Between a robot's cabinet and its mast there is a 20 mm gap where spray mist and fingers could get in. We need a closure for each side, 200 a year, from a bracket whose top is 726 mm above the floor up to the roof at 1,545 mm. Measured forward from the cabinet's front wall, the mast's side face begins at 20 mm, but its corner is rounded to 14 mm, so it is flat only from 34 mm. It has M4 threads 40 mm forward, at heights of 880, 1,200 and 1,520 mm, in 6 mm steel. Another bracket starts 56 mm forward. On one side a cable clamp on the cabinet wall, at 1,185 mm height, comes within 2 mm of the plane of the mast's side face. Nothing moves here.

The gap is straight and both sides stand still, so a flat strip screwed to the mast alone will do. The cabinet can then be lifted off without touching it.

It is laser-cut from 1.5 mm DC01 and powder coated. That thickness passes the cable clamp with 0.5 mm to spare.

The strip is 45 mm wide. It starts 1 mm off the cabinet wall, crosses the gap and the mast's rounded corner, and lies on the flat from 34 to 46 mm, with the screws in the middle of that band. The lower end stops 2 mm above the bracket and the upper one is level with the roof, which makes it 817 mm long. Three M4 x 6 screws reach 4.5 mm into the mast's wall and do not come through.

The part in CadQuery (millimetres):

```python
"""Upper mast strip. x runs forward, with the cabinet's front wall at x = 20, and y is the height above the floor."""

import cadquery as cq

CLEAR = {3: 3.4, 4: 4.5, 5: 5.5, 6: 6.6, 8: 9, 12: 13.5}
SHEET = 1.5
ROOF_Z = 1545
MAST_STRIP_X, MAST_STRIP_SCREW_X = (21, 66), 60
MAST_STRIP_Z, MAST_STRIP_SCREW_Z = ((226, 638), (728, ROOF_Z)), ((250, 610), (880, 1200, 1520))


def middle(ends):
    return (ends[0] + ends[1]) / 2


z = MAST_STRIP_Z[1]
heights = MAST_STRIP_SCREW_Z[1]

strip = (
    cq.Workplane("XY")
    .center(middle(MAST_STRIP_X), middle(z))
    .rect(MAST_STRIP_X[1] - MAST_STRIP_X[0], z[1] - z[0])
    .extrude(SHEET)
    .edges("|Z")
    .fillet(2)
)
holes = (
    cq.Workplane("XY")
    .pushPoints([(MAST_STRIP_SCREW_X, height) for height in heights])
    .circle(CLEAR[4] / 2)
    .extrude(SHEET)
)

result = strip.cut(holes)
```
